We need the top cover of a 133 g quadcopter, 100,000 a year. It must survive crashes and weigh little.

Datum: craft centre, on the level seam with the lower shell. The seam is 112 mm long, 80 mm wide at the waist, and runs out to a 13.8 mm radius round rotor axes at (±85, ±85).

At each rotor, measured from its axis:
- a 6.6 mm bearing tube rises to 11 mm;
- a 7 mm motor stands 10.5 mm inboard, its top at 17.8 mm; its leads loop to 20.6 mm, and it needs cooling air;
- a 1 mm carrier plate, top at seam level, must be held down;
- two 1.7 mm screws come up 15.7 mm inboard, ±7 mm across, reaching 4 mm;
- a tongue 12 mm wide and 6 mm high enters from outside.

Six 1.4 mm screws reach 5 mm at (±26.8, ±52.8) and (±36.6, 0).

A slide switch, 8.6 x 4.4 mm, lies in the tail at (0, 51.8), its top at seam level; it must be held down.

Tabs on the lower shell, 0.75 mm thick, rise 1.6 mm above the seam, 0.9 to 3 mm in from its edge. None stands at a pod, or within 5 mm of the switch or a screw.

Blades pass above: stay below 22.3 mm near each motor.

Low mass and crashes decide the material: polypropylene, injection moulded with a 0.75 mm wall, which bends where a stiffer skin may crack.

The skin is a crowned body that runs out along four arms into round pods. A tower 11.4 mm across above its flared foot covers each motor and stops at 22 mm, just under the blades. Its bore is 9.4 mm at the top, so the leads pass beside the 7 mm can. Six slots, 2.8 mm wide, let air through. They run out through the tower's top edge, so they draw with the mould and need no side cores. A small pin ends 0.3 mm above the motor and stops it creeping out.

Each pod has a 7 mm hole for the bearing tube and a 12.2 mm notch for the tongue. Thin ribs reach down to seam level and hold the carrier plate; two more in the tail hold the switch. The screws tap into 3.4 and 2.8 mm bosses, so none shows on top.

CAD program (build123d, mm):

```python
"""Upper shell."""

import cmath
import functools
import math
from bisect import bisect
from build123d import *

ROTOR_SQUARE = 170
ARM = ROTOR_SQUARE / math.sqrt(2)  # centre to rotor axis
ARM_ANGLES = (225, 135, 45, 315)  # rotors 1 to 4: front right, rear right, rear left, front left
WALL = 0.75
DRAFT = 1
CORE_DRAFT = 0.6  # on bosses, ribs and bores
NOSE, WAIST, POD_R = 56, 40, 13.8
NOSE_LINE = [(56, 24.5), (76, 14.5), (97, 11), (109, 11.8)]  # half width on the side of the nose or tail
FLANK_LINE = [(52, 18), (76, 12.5), (97, 10.7), (109, 11.8)]  # half width on the side of the waist
POD_TOP, POD_BOTTOM = 11, -10.7
CROWN = [(0, 24.8), (40, 22.7), (80, 15.8), (104, 11.6), (ARM, POD_TOP)]
KEEL = [(0, 31), (22, 30.7), (40, 28.2), (60, 16.8), (80, 10.8), (99, 6.9), (ARM, -POD_BOTTOM)]
CROWN_FULLNESS = [(0, 0.39), (60, 0.41), (92, 0.56), (ARM, 0.86)]
CHIN_FULLNESS = [(0, 0.72), (28, 0.52), (58, 0.38), (95, 0.46), (ARM, 0.63)]  # below the nose and the tail
FLANK_FULLNESS = [(0, 0.41), (58, 0.38), (95, 0.46), (ARM, 0.63)]
POD_DOME = 0.24  # of its height: how far the skin falls to the pod's edge
POD_EDGE_R, POD_EDGE_Z, POD_EDGE_ROUND = 13.4, 8.6, 0.5  # the crisp edge round each pod's top
LEAN = 0.03  # of the half width: the skin's draft at the seam
TOWER_D, TOWER_TOP, TOWER_FOOT = 11.4, 22, 1
TOWER_SLOTS, TOWER_SLOT_W, TOWER_SLOT_Z = 6, 2.8, 13
LARGE = (1.7, 1.9, 1.35, 3.4, 3.6)
SMALL = (1.4, 1.6, 1.1, 2.8, 3)
SCREW_LENGTH = 6
NECK_SCREWS = [(-15.7, 7), (-15.7, -7)]  # from the rotor axis
NOSE_SCREW = (26.8, 57.8)
NOSE_SCREW_INSET = 5
WAIST_SCREW_INSET = 3.4
TAB_H = 1.6
MODULE = 0.3
PINION_TEETH = 10
GEAR_TEETH = 60
CENTRES = MODULE * (PINION_TEETH + GEAR_TEETH) / 2
MOTOR_L = 20
MOTOR_Z = -2.2
BUSH_D = 5
TUBE_D = 6.6
PEGS = [(5.8, 10), (5.8, -10)]
TONGUE_W = 12
GUARD_HUB_H = 6
SWITCH_Y = 51.8


def tan(degrees):
    return math.tan(math.radians(degrees))


def post(d, z0, z1, at=(0, 0), draft=CORE_DRAFT):
    """A round boss or core pin: d across at z0, and wider by its draft toward z1."""
    way = Plane((*at, z0), z_dir=(0, 0, z1 - z0))
    return Solid.make_cone(d / 2, d / 2 + abs(z1 - z0) * tan(draft), abs(z1 - z0), way) if draft else Solid.make_cylinder(d / 2, abs(z1 - z0), way)


def pad(length, width, z0, z1, at=(0, 0), r=0.0, draft=CORE_DRAFT):
    """A rib, block or pocket: length x width at z0, and larger by its draft toward z1."""
    grow = abs(z1 - z0) * tan(draft)
    with BuildPart() as block:
        for z, more in ((z0, 0), (z1, grow)):
            with BuildSketch(Plane((*at, z))):
                if r >= width / 2:
                    SlotOverall(length + 2 * more, width + 2 * more)
                elif r:
                    RectangleRounded(length + 2 * more, width + 2 * more, r + more)
                else:
                    Rectangle(length + 2 * more, width + 2 * more)
        loft(ruled=True)
    return block.part.solid()


def along_arm(distance, z=0):
    """A place on each arm, with x pointing outward."""
    return [Rot(0, 0, angle) * Pos(distance, 0, z) for angle in ARM_ANGLES]


def placed(places, *shapes):
    return [shape.moved(place) for place in places for shape in shapes]


def corners(x, y):
    """Four places mirrored about both axes, in the order of the rotors."""
    return [(math.copysign(x, math.cos(math.radians(a))), math.copysign(y, math.sin(math.radians(a)))) for a in ARM_ANGLES]


def fair(rows, level=True):
    """A fair curve through rows (x, y), as a function of x."""
    line = Edge.make_spline([Vector(*row) for row in rows], [(1, 0), (1, 0)] if level else None)
    xs, ys = zip(*[(p.X, p.Y) for p in line.positions([k / 400 for k in range(401)])])

    def value(x):
        k = min(max(bisect(xs, x), 1), len(xs) - 1)
        return ys[k - 1] + (ys[k] - ys[k - 1]) * (min(x, xs[-1]) - xs[k - 1]) / (xs[k] - xs[k - 1])
    return value


PODS = along_arm(ARM)
TOWER_AT = (-CENTRES, 0)


def conic(across, fullness):
    """Height of a conic section, from 1 on the ridge (across = 0) to 0 at the seam (across = 1)."""
    w, k = (2 * fullness / (1 - fullness)) ** 2, 1 / (1 - LEAN)
    a, b, c = k * k - w * (k - 1), 2 * k * k * across + w * (1 - k * across), (k * across) ** 2
    return 1 - 2 * c / (b + math.sqrt(b * b - 4 * a * c))


def spots(fullness, count=14):
    """Places across a conic section, closest together round its shoulder."""
    w = fullness / (1 - fullness)
    bend = cmath.acosh(w) / 2 or 1e-6
    steps = [(1 + (cmath.tanh((2 * k / count - 1) * bend) / cmath.tanh(bend)).real) / 2 for k in range(1, count)]
    return [(2 * w * t * (1 - t) * (1 - LEAN) + t * t) / ((1 - t) ** 2 + 2 * w * t * (1 - t) + t * t) for t in steps] + [1]


@functools.cache
def rims():
    """The seam on both sides of an arm that lies along x: from the nose, and from the waist, to the pod."""
    return [Edge.make_spline([Vector(a, hand * b) for a, b in [(start / math.sqrt(2),) * 2, *line, (ARM, POD_R)]], [(1, -hand), (1, 0)])
            for hand, start, line in ((1, NOSE, NOSE_LINE), (-1, WAIST, FLANK_LINE))]


@functools.cache
def skin(side, wall=0.0, stations=30):
    """The solid within the upper (side 1) or lower (side -1) skin, or within its wall: one arm lofted, its pod revolved, and both mirrored."""
    height, *fullness = map(fair, (CROWN, CROWN_FULLNESS, CROWN_FULLNESS) if side > 0 else (KEEL, CHIN_FULLNESS, FLANK_FULLNESS))

    @functools.cache
    def station(u):
        ends = [rim @ u for rim in rims()]
        return Vector((ends[0].X + ends[1].X - (NOSE + WAIST) / math.sqrt(2) * (1 - u) ** 2) / 2, 0), ends

    def point(u, half, f):
        ridge, ends = station(u)
        p = ridge + (ends[half] - ridge) * f
        across, dome = f * p.X / ends[half].X, POD_DOME * u ** 6 * (side > 0)
        return p + Vector(0, 0, side * height(p.length) * conic(across, fullness[half](ridge.X)) * (1 - dome * across ** 2))

    def inset(u, half, f):
        p, du, df = point(u, half, f), math.copysign(1e-4, 0.5 - u), math.copysign(1e-6, 0.5 - f)
        normal = (point(u + du, half, f) - p).cross(point(u, half, f + df) - p).normalized()
        a, b, z = p - normal * math.copysign(wall, normal.Z * side)
        if u == 0:  # the first section lies in the planes of symmetry
            a, b = (a + abs(b)) / 2, math.copysign((a + abs(b)) / 2, b)
        return Vector(ARM if u == 1 else a * bool(u or f), b * bool(f), z * (f < 1))

    sections = []
    for k in range(stations + 1):
        u = 1 - (1 - k / stations) * (1 - 0.35 * k / stations)
        halves = [[inset(u, 0, 0)] + [inset(u, half, f) for f in spots(fullness[half](station(u)[0].X))] for half in (0, 1)]
        if k == stations:  # the pod is round
            halves[1] = [Vector(p.X, -p.Y, p.Z) for p in halves[0]]
        sections.append(Wire([Edge.make_spline(points, parameters=list(range(len(points)))) for points in (halves[0][::-1], halves[1])]))
    pod = Face.revolve(sections[-1].edges().sort_by(Axis.Y)[0], 180, Axis((ARM, 0, 0), (0, 0, 1)))
    faces = [face.rotate(Axis.Z, 45) for face in [*Shell.make_loft(sections).faces(), pod]]
    for plane in (Plane.YZ, Plane.XZ):
        faces += [face.mirror(plane) for face in faces]
    seam = Wire([edge for edge in Shell(faces).edges() if abs((edge @ 0.5).Z) < 1e-6])
    return Solid(Shell([*faces, Face(seam)]))


RIM_SCREWS = [Pos(x, y) * Rot(0, 0, -math.copysign(90, y)) * Pos(NOSE_SCREW_INSET, 0) for x, y in corners(*NOSE_SCREW)]
RIM_SCREWS += [Rot(0, 0, turn) * Pos(WAIST_SCREW_INSET - WAIST, 0) for turn in (0, 180)]


def pod_top(wall=0.0):
    """The low dome on a pod, whose crisp edge runs out into the arm, or the hollow under it."""
    eye, r, edge, top, foot = BUSH_D / 2, POD_EDGE_R - wall, POD_EDGE_Z - wall, POD_TOP + 0.15 - wall, 0 if wall else 1
    with BuildPart() as dome:
        with BuildSketch(Plane.XZ) as profile:
            with BuildLine():
                Polyline((eye, top), (eye, foot), (r + (edge - foot) * tan(DRAFT), foot), (r, edge))
                Bezier((eye, top), ((eye + r) / 2, top - 0.3), (r, edge))
            make_face()
            fillet(profile.vertices().sort_by_distance((r, edge, 0))[0], POD_EDGE_ROUND)
        revolve()
    return dome.part.rotate(Axis.Z, 180)


@functools.cache
def upper_outside():
    """The upper skin with its four pod tops and motor towers."""
    r, top_r = TOWER_D / 2, TOWER_D / 2 - (TOWER_TOP - POD_TOP) * tan(DRAFT)
    with BuildPart() as tower:
        with BuildSketch(Plane.XZ) as profile:
            Polygon((0, 8), (r + TOWER_FOOT, 8), (r + TOWER_FOOT, POD_TOP - 1.2), (r, POD_TOP + TOWER_FOOT), (top_r, TOWER_TOP), (0, TOWER_TOP), align=None)
            fillet(profile.vertices().group_by(Axis.Y)[-1].sort_by(Axis.X)[-1], 0.8)
        revolve()
    with BuildPart() as outside:
        add(skin(1))
        add(placed(PODS, pod_top()))
        add(placed(along_arm(ARM - CENTRES), tower.part))
    return outside.part


@functools.cache
def upper_room():
    """The hollow of the upper shell, less its bosses and ribs."""
    tower_bore = TOWER_D - 2 * (WALL + 0.05 + (TOWER_TOP - POD_TOP) * tan(DRAFT))
    with BuildPart() as room:
        add(skin(1, WALL))
        add(placed(PODS, pod_top(WALL)))
        add(placed(PODS, post(tower_bore, TOWER_TOP - WALL - 0.05, 6, TOWER_AT, DRAFT),
                   post(tower_bore, POD_TOP + 1, POD_TOP - 2, TOWER_AT, 20),  # leads the motor and its wires into the tower
                   post(TUBE_D + 0.4, POD_TOP + 1, 8),  # the carrier's tube comes through
                   pad(6, TONGUE_W + 0.2, GUARD_HUB_H + 0.4, 0, (POD_R - 1.5, 0), draft=DRAFT)))  # notch for the guard
        # Screw bosses, ribs that hold the carriers and the switch down, and the pin that stops the motor
        add(placed(PODS, *[post(LARGE[3], 0, POD_TOP + 2, at) for at in NECK_SCREWS],
                   *[pad(5, WALL, 0, POD_TOP, (POD_R - 1.3, 0), draft=0.5).rotate(Axis.Z, math.degrees(math.atan2(y, x))) for x, y in PEGS],
                   post(1.4, MOTOR_Z + MOTOR_L + 0.3, TOWER_TOP, (1.8 - CENTRES, 0))), mode=Mode.SUBTRACT)
        add([pad(WALL, 7, 0, 24, (x, SWITCH_Y + 2), draft=0.5) for x in (-3.4, 3.4)], mode=Mode.SUBTRACT)
        add(placed(RIM_SCREWS, post(SMALL[3], 0, 24), pad(NOSE_SCREW_INSET, WALL, TAB_H, 24, (-NOSE_SCREW_INSET / 2 - 1, 0), draft=0.5)), mode=Mode.SUBTRACT)
        add(placed(PODS, *[post(LARGE[2], 7, -1, at, 0) for at in NECK_SCREWS]) + placed(RIM_SCREWS, post(SMALL[2], SCREW_LENGTH - 0.5, -1, draft=0)))
    return room.part


def tower_slots():
    """Cooling slots down the side of each tower."""
    slot = pad(4, TOWER_SLOT_W, TOWER_SLOT_Z, TOWER_TOP + 2, (TOWER_D / 2 + 0.55, 0), 0.5)
    return placed(along_arm(ARM - CENTRES), *[slot.rotate(Axis.Z, (k + 0.5) * 360 / TOWER_SLOTS) for k in range(TOWER_SLOTS)])


with BuildPart() as shell:
    add(upper_outside())
    add(upper_room(), mode=Mode.SUBTRACT)
    add(tower_slots(), mode=Mode.SUBTRACT)

result = shell.part
```
